The laminated core of a 1000 kVA indoor transformer rests on two supports that must keep it electrically apart from the steel feet, because the core is earthed at one other point only. Each support stands on a flat insulating sheet, 130 mm wide and 310 mm deep, whose top is 60 mm above the floor. The core's underside is 100 mm above the floor and flat for 108 mm to the front and rear of its middle; beyond that its sheets step up by 5 mm. Take half of the largest transformer mass, 4000 kg, on each support; 600 are needed a year.

This support works only in compression, up to 4000 x 9.81/2 = 19.6 kN, and has to insulate. A plain block of GPO-3, a glass-polyester laminate, does both, and it needs nothing but sawing from sheet.

The height of 40 mm fills the space between the sheet at 60 mm and the core at 100 mm. The length of 216 mm matches the flat part of the core's underside. A longer block would carry nothing there, since the next sheets lie 5 mm higher.

The width is 100 mm, which leaves 15 mm of the insulating sheet bare on each side. The pressure is then 19,600/(100 x 216) = 0.9 MPa, very little for a glass-filled laminate. The block has no holes or steps, as the core's weight holds it down and it can be bonded to the sheet below.

CAD program (CadQuery, mm):

```python
"""Yoke bearer. Its underside is z = 0, on the insulating sheet 60 mm above the floor; y runs from front to rear."""

import cadquery as cq

CHANNEL_H = 140
CHANNEL_B = 55
POST_H = 60
LOWER_Z = CHANNEL_B + POST_H + CHANNEL_H / 2
CORE_W, MAIN_PACKET_Y = 170, 108
FOOT_LINER_T = 5
BEARER_W, BEARER_L = 100, 2 * MAIN_PACKET_Y
BEARER_H = LOWER_Z - CORE_W / 2 - CHANNEL_B - FOOT_LINER_T

result = cq.Workplane("XY").box(
    BEARER_W, BEARER_L, BEARER_H, centered=(True, True, False)
)
```
